The left eye of a toy dinosaur glows blue, lit by a 3 mm lamp behind it. It sits in an opening of the head's mask and is fitted from inside.

Datum: the lamp's axis where it crosses the seat, the inner end of the opening's collar. x runs forward, y up, z outward.
- Opening: corners (-4.9, 1.0), (1.3, 5.6), (3.9, -1.8), (0.8, -5.4), rounded 1.5, then 0.2 larger all round. It narrows outward by 0.5 degrees a side.
- Collar wall: 1.1 mm.
- The mask's rim crosses the lamp's axis at z = 8.4 and faces along (0.33, 0.33, 0.88). The eye must not stand proud of it.
- The lamp's tip reaches z = 1.3. The tab that carries it has its face at z = -1.4.
- Fingers may poke it.
- 200,000 a year.

Polycarbonate is clear and takes a poke without cracking. The eye is an injection-moulded plug that follows the opening with about 0.1 mm of room a side and the same 0.5 degree draft.

A flange 1.2 mm thick, which stands out 0.8 mm all round, bears on the collar, so the eye can't be pulled out. Pushed in, it meets the lamp's tab after 0.2 mm. Glue on the flange stays out of sight, and so does the gate.

The front face slants with the mask, 0.1 mm below its rim, and has a 0.5 mm chamfer. From behind, a 3.6 mm hole goes over the lamp with 0.3 mm to spare all round. It is 6.2 mm deep and leaves 3.3 mm of plastic in front on the lamp's axis. It also cores out what would be a thick lump. Without draft, the polycarbonate would shrink onto the core pin and the eye would drag on it as it is ejected. So the hole narrows by 0.5 degrees a side, from 3.6 mm inside its chamfered mouth to 3.5 mm at its floor; the lamp still has its 0.3 mm.

CAD program (build123d, mm):

```python
"""Eye left.

X runs forward, Y up from the floor, and Z = 0 is the head's centre plane. The eye is drawn outward along +Z and
mirrored at the end, so in the result outward is -Z, and the brief's datum lies at (77.7, 176, -16).
"""

import math
from build123d import *

LEAST_DRAFT = 0.7
EYE = [(72.8, 177), (79, 181.6), (81.6, 174.2), (78.5, 170.6)]
EYE_FACE = 24.3
EYE_SLANT = (0.33, 0.33, 0.88)
EYE_LAMP, EYE_SEAT, LAMP_HOLE = (77.7, 176), 16, 3.2      # for a 3 mm LED


def tan(degrees):
    return math.tan(math.radians(degrees))


def turn_of(points):
    return math.copysign(1, sum(a.cross(b).Z for a, b in zip(points, points[1:] + points[:1])))


def inset(corners, by):
    """The corners of an outline whose sides have all moved inward."""
    points, out = [Vector(*c[:2]) for c in corners], []
    for a, p, b in zip(points[-1:] + points[:-1], points, points[1:] + points[:1]):
        m, n = (Vector(0, 0, turn_of(points)).cross(d.normalized()) for d in (p - a, b - p))
        out.append(p + (m + n) * (by / (1 + m.dot(n))))
    return out


def outline(corners, z=0.0, by=0.0, r=0.0):
    """A closed outline at height z, moved inward by by. A corner is (x, y) with the radius r, or (x, y, its own radius)."""
    points, edges, ends = inset(corners, by), [], []
    for a, p, b, corner in zip(points[-1:] + points[:-1], points, points[1:] + points[:1], corners):
        u, v, p, radius = (a - p).normalized(), (b - p).normalized(), p + Vector(0, 0, z), corner[2] if len(corner) > 2 else r
        if not radius:
            ends.append((p, None, p))
            continue
        radius, half = max(radius + by * turn_of(points) * math.copysign(1, u.cross(v).Z), 0.3), math.radians(u.get_angle(v)) / 2
        ends.append((p + u * (radius / math.tan(half)), p + (u + v).normalized() * (radius / math.sin(half) - radius), p + v * (radius / math.tan(half))))
    for (a, middle, b), (c, _, _) in zip(ends, ends[1:] + ends[:1]):
        edges += [] if middle is None else [Edge.make_three_point_arc(a, middle, b)]
        edges.append(Edge.make_line(b, c))
    return Wire(edges)


def prism(corners, z0, z1, draft=1.0, by=0.0, r=0.0, edge=0.0):
    """An outline drawn from z0 to z1. It narrows by the draft on the way, and edge bevels its far end."""
    if not draft:
        return Solid.extrude(Face(outline(corners, z0, by, r)), (0, 0, z1 - z0))
    far = by + tan(draft) * abs(z1 - z0)
    levels = [(z0, by), (z1 - edge, far), (z1, far + edge)] if edge else [(z0, by), (z1, far)]
    return Solid.make_loft([outline(corners, z, b, r) for z, b in levels], ruled=True)


def post(x, y, d, z0, z1, draft=LEAST_DRAFT):
    """A round post of diameter d at z0, which narrows by the draft toward z1."""
    plane, high = Plane((x, y, z0), x_dir=(1, 0, 0), z_dir=(0, 0, z1 - z0)), abs(z1 - z0)
    return Solid.make_cone(d / 2, d / 2 - tan(draft) * high, high, plane) if draft else Solid.make_cylinder(d / 2, high, plane)


def dowel(x, y, d, z0, z1, edge=0.4, draft=0.0):
    """A round peg from z0, whose end at z1 is chamfered."""
    shoulder = z1 - math.copysign(edge, z1 - z0)
    return post(x, y, d, z0, shoulder, draft).fuse(post(x, y, d - 2 * tan(draft) * abs(shoulder - z0), shoulder, z1, 45))


def seat_hole(x, y, d, z0, z1, edge=0.3, draft=0.0):
    """A hole from its mouth at z0 to z1, with a lead-in, beyond which it narrows by the draft. It is drawn on 1 outside the mouth."""
    way = math.copysign(1, z1 - z0)
    return post(x, y, d, z0 + way * edge, z1, draft).fuse(dowel(x, y, d + 2 * edge, z0 - way, z0 + way * edge, edge))


def eye_plane(proud=0.0):
    return Plane((*EYE_LAMP, EYE_FACE), z_dir=EYE_SLANT).offset(proud)


mirrored = True

with BuildPart() as lens:
    add(prism(EYE, EYE_SEAT, 30, 0.5, by=-0.1, r=1.5))
    split(bisect_by=eye_plane(), keep=Keep.BOTTOM)
    chamfer(lens.faces().sort_by(Axis.Z)[-1].edges(), 0.5)
    add(prism(EYE, EYE_SEAT - 1.2, EYE_SEAT, 0, by=-0.9, r=1.5))
    add(seat_hole(*EYE_LAMP, LAMP_HOLE + 0.4, EYE_SEAT - 1.2, EYE_SEAT + 5, draft=0.5), mode=Mode.SUBTRACT)      # the draft frees it from its core pin
    if mirrored:
        mirror(about=Plane.XY, mode=Mode.REPLACE)

result = lens.part
```
